- First gear of a reduction, fixed on a motor shaft of 2.3 mm.
- Drives a steel wheel: module 0.4, 54 teeth, 20°, profile shift -0.3, 2.4 mm wide, centre distance 13.4 mm.
- Along the shaft, from the motor's mounting face: wheel from 5.0 to 7.4 mm, shaft end at 8 mm.
- The motor goes in with the pinion already on it, through a 6.55 mm hole.
- Speed up to 6,000 rpm, both ways, in short runs. A clutch behind the wheel slips at 0.18 Nm.
- Greased, inside a closed housing.
- 400 a year.

The centre distance leaves 2 x 13.4 / 0.4 - 54 = 13 teeth. At 20° so few would be undercut, which takes a shift of at least (17 - 13) / 17 = 0.24 to avoid. I use +0.3, which also balances the wheel's -0.3.

The tip circle comes to 6.24 mm, so the pinion passes the 6.55 mm hole. The bore is 2.28 mm for a press fit, and about 1.1 mm of metal remains under the teeth.

When the clutch slips, the teeth carry 180 / 10.8 = 17 N. Brass is ample for that and runs well against steel. It is turned, reamed and hobbed.

A width of 3.5 mm, flush with the shaft's end, overlaps the wheel by at least 0.5 mm on each side, so small errors in pressing depth do not matter.

The model, in CadQuery:

```python
"""Motor pinion. Z = 0 is its end towards the motor, 4.5 mm from the motor's mounting face."""

from math import acos, cos, degrees, pi, radians, sin, tan
import cadquery as cq


def polar(radius, angle, centre=(0, 0)):
    return centre[0] + radius * cos(radians(angle)), centre[1] + radius * sin(radians(angle))


PIN_FIT = 0.02
MODULE, SHIFT, BACKLASH = 0.4, 0.3, 0.04
MOTOR_TEETH = 13
PINION_T = 3.5
SHAFT_D = 2.3
PINION_BORE = SHAFT_D - PIN_FIT


def tip_radius(teeth, shift):
    return MODULE * (teeth / 2 + 1 + shift)


def toothing(teeth, shift):
    """Involute teeth of 20 degrees, the first one on +x."""
    pressure, tip = radians(20), tip_radius(teeth, shift)
    base, root = MODULE * teeth / 2 * cos(pressure), tip - 2.25 * MODULE
    half = (pi / 2 + 2 * shift * tan(pressure) - BACKLASH / MODULE) / teeth + tan(pressure) - pressure

    def flank(tooth, side):
        rolls = [(r, acos(min(1, base / r))) for r in (root, (root + tip) / 2, tip)]
        return [polar(r, 360 * tooth / teeth + side * degrees(half - tan(roll) + roll)) for r, roll in rolls]

    gear = cq.Workplane("XY").moveTo(*flank(0, -1)[0])
    for tooth in range(teeth):
        rise, fall = flank(tooth, -1), flank(tooth, 1)
        gear = gear.threePointArc(*rise[1:]).lineTo(*fall[2]).threePointArc(fall[1], fall[0])
        if tooth < teeth - 1:
            gear = gear.lineTo(*flank(tooth + 1, -1)[0])
    return gear.close()


teeth = MOTOR_TEETH
shift = SHIFT
width = PINION_T
bore = PINION_BORE

wheel = (
    toothing(teeth, shift)
    .extrude(width)
    .cut(cq.Workplane("XY").circle(bore / 2).extrude(width))
)

result = wheel
```
